Inside a robot's forearm, two small servo motors each drive a toothed belt. Each motor needs a carrier that can be shifted to tension the belt.

Origin: the motor's shaft at its working position, with x toward the driven pulley. The carrier lies in a milled pocket from x = -50.5 to 54.5, 79 wide, corners 6.5. The pocket's floor has four M4 threads at x = -38 and 42, y = ±31. The motor hangs behind the carrier: 60 square flange, pilot 50 x 2.5, four 4.5 mm holes on a 70 circle. It is screwed on from its own side, before both go in together. A 26 mm pulley sits in front.

The motor must move 1 mm back to tighten the belt, and 5 mm forward so that a new belt lifts over the pulley's flange. Belt pull reaches about 120 N. A cover keeps the dirt out. 800 a year.

A flat plate with slots is enough, so it is cut by laser from 5052 aluminium, tapped in a jig and anodised.

It measures 98 x 76. In the 105 x 79 pocket that leaves the 6 mm of travel with 0.5 to spare at each end. Four slots, 4.5 wide and 10.5 long, give this travel on the fixed M4 screws. Moving 5 mm forward frees 10 mm of belt.

A 50.3 hole centres the motor's pilot and lets the pulley's hub through. The motor's screws come from behind into four M4 threads in the plate. These set its thickness: 6 mm is 1.5 diameters of thread.

Friction under four M4 screws, at about 3 kN each, holds 4 x 3,000 x 0.15 = 1,800 N, far above the belt's pull, so no tensioning screw has to stay in place.

Bare screw heads can't keep up that force. Over a 4.5 slot a 7 mm head bears on only 9.3 mm², and 3,000 / 9.3 = 320 MPa, while 5052 yields at about 190: the heads would sink in and the screws lose their grip. So each of the four has a 9 mm steel washer, which bears on 25 mm² and brings this down to 120 MPa. It is 0.8 thick, and leaves an M4 x 12 screw 5.2 mm of thread in the pocket's floor.

The part in build123d (millimetres):

```python
"""Motor plate."""

import math
from typing import NamedTuple
from build123d import *

LEAD = 0.5  # lead-in chamfers
PITCH = {3: 0.5, 4: 0.7, 5: 0.8, 6: 1, 8: 1.25, 10: 1.5, 12: 1.75, 16: 2}
X, Y, Z = Vector(1, 0, 0), Vector(0, 1, 0), Vector(0, 0, 1)
CUT = Mode.SUBTRACT
SIDES = (-1, 1)  # signs for the two sides of an axis


def facing(at, way, x=None):
    """The place at a point whose z axis points that way."""
    way = Vector(way).normalized()
    return Plane(Vector(at), x or (X if abs(way.X) < 0.9 else Y).cross(way).cross(way) * -1, way).location


def polar(r, angle):
    return r * math.cos(math.radians(angle)), r * math.sin(math.radians(angle))


def circle_of(pcd, count, start=0, z=0, on=Location()):
    return [on * Pos(*polar(pcd / 2, start + 360 * k / count), z) for k in range(count)]


def corners(points):
    """For each corner (x, y) or (x, y, radius) of a closed outline: where its arc begins and ends, its centre, and whether it turns left."""
    out = []
    for before, here, after in zip([points[-1], *points], points, [*points[1:], points[0]]):
        p, r = Vector(*here[:2]), here[2] if len(here) > 2 else 0
        a, b = (Vector(*before[:2]) - p).normalized(), (Vector(*after[:2]) - p).normalized()
        half = math.radians(a.get_angle(b)) / 2
        out.append((p + a * r / math.tan(half), p + b * r / math.tan(half), p + (a + b).normalized() * r / math.sin(half), b.cross(a).Z > 0) if r else (p, p, None, False))
    return out


def outline(points, plane=Plane.XY):
    """The face inside such an outline."""
    edges, turns = [], corners(points)
    for (start, end, centre, _), following in zip(turns, [*turns[1:], turns[0]]):
        if centre is not None:
            edges.append(Edge.make_three_point_arc(start, centre + ((start + end) / 2 - centre).normalized() * (start - centre).length, end))
        if (following[0] - end).length > 1e-6:
            edges.append(Edge.make_line(end, following[0]))
    return plane * Face(Wire(edges))


def oblong(x0, x1, y0, y1, r=0):
    return [(x0, y0, r), (x1, y0, r), (x1, y1, r), (x0, y1, r)]


def half_section(points, along="Z"):
    """The face that is revolved: (radius, height) or (radius, height, corner radius) about Z, or about X or Y."""
    return outline(points, {"Z": Plane.XZ, "X": Plane(x_dir=Y, z_dir=-Z, origin=(0, 0, 0)), "Y": Plane.XY}[along])


def rod(d, start, end, mode=Mode.ADD, end_d=None):
    """A cylinder or cone between two points."""
    plane, length = Plane(facing(start, Vector(end) - Vector(start))), (Vector(end) - Vector(start)).length
    add(Solid.make_cone(d / 2, end_d / 2, length, plane) if end_d else Solid.make_cylinder(d / 2, length, plane), mode=mode)


class Holes(NamedTuple):
    """Holes of one size. Each place lies where a screw's head bears or its thread begins, with z out of the metal."""
    at: list
    d: float
    depth: float
    tap: bool = False
    blind: bool = False
    seat: float = 0  # diameter of a counterbore or spot face above the place
    above: float = 1  # how far metal may stand above the place
    sink: float = 0  # diameter of a countersink
    ream: bool = False
    fine: float = 0  # pitch of a thread that isn't coarse
    point: float = 140  # of the drill
    runout: float = 3  # pitches that a blind hole is drilled past its thread

    @property
    def pitch(self):
        return self.fine or PITCH[self.d]

    @property
    def drill(self):
        return round(round((self.d - self.pitch) * 20) / 20, 2) if self.tap else self.d

    @property
    def drilled(self):
        return self.depth + (self.runout * self.pitch if self.tap else 0.6 * self.ream) * self.blind


class Bore(NamedTuple):
    """A stepped bore, (diameter, depth) from its mouth, with a lead-in."""
    at: Location
    steps: list
    lead: float = LEAD


class Pocket(NamedTuple):
    """What a cutter clears above a floor."""
    at: Location
    points: list
    height: float


def machine(*features):
    """Cuts holes, bores and pockets out of the part that is being built."""
    tools = []
    for f in features:
        if isinstance(f, Pocket):
            tools += [f.at * Solid.extrude(outline(f.points), Z * f.height)]
        elif isinstance(f, Bore):
            tops = [-f.lead, *(-depth for _, depth in f.steps)]
            wall = [p for (d, depth), top in zip(f.steps, tops) for p in ((d / 2, top), (d / 2, -depth))]
            mouth = [(0, 0.2), (f.steps[0][0] / 2 + f.lead + 0.2, 0.2)] if f.lead else [(0, 0)]
            tools += [f.at * Solid.revolve(half_section([*mouth, *wall, (0, tops[-1])]), 360, Axis.Z)]
        else:
            r, core = f.d / 2, f.drill / 2
            top = [(f.seat / 2, f.above), (f.seat / 2, 0), (r, 0)] if f.seat else [(f.sink / 2, f.above), (f.sink / 2, 0), (r, r - f.sink / 2)] if f.sink else [(r, f.above)]
            foot = [(core, -f.depth)] * f.tap + [(core, -f.drilled)] if f.drilled > f.depth else []
            tip = f.drilled + f.blind * core * math.tan(math.radians(90 - f.point / 2))
            tool = Solid.revolve(half_section([(0, f.above), *top, (r, -f.depth), *foot, (0, -tip)]), 360, Axis.Z)
            tools += [at * tool for at in f.at]
    add(tools, mode=CUT)


MOTOR_PLATE_T = 6
WRIST_MOTOR_PILOT = 50
WRIST_MOTOR_PCD = 70
PLATE_SCREW_X, PLATE_HALF, PLATE_STROKE = 40, 49, (-1, 5)  # the plate slides back to tighten its belt, and forward until the belt lifts over the pulley's flange
PLATE_SCREWS = [Pos(x * PLATE_SCREW_X + sum(PLATE_STROKE) / 2, y * 31) for x in SIDES for y in SIDES]  # each has a 9 mm steel washer under its head
MOTOR_PLATE_TAPS = Holes(circle_of(WRIST_MOTOR_PCD, 4, 45, MOTOR_PLATE_T), 4, MOTOR_PLATE_T, tap=True)
MOTOR_PLATE_OUTLINE = oblong(-PLATE_HALF, PLATE_HALF, -38, 38, 6)
MOTOR_PLATE_SLOTS = [oblong(p.position.X - PLATE_STROKE[1] - 2.25, p.position.X - PLATE_STROKE[0] + 2.25, p.position.Y - 2.25, p.position.Y + 2.25, 2.25) for p in PLATE_SCREWS]

with BuildPart() as plate:
    extrude(outline(MOTOR_PLATE_OUTLINE), MOTOR_PLATE_T)
    rod(WRIST_MOTOR_PILOT + 0.3, Z * 0, Z * MOTOR_PLATE_T, CUT)
    machine(*[Pocket(Location(), slot, MOTOR_PLATE_T) for slot in MOTOR_PLATE_SLOTS], MOTOR_PLATE_TAPS)

result = plate.part
```
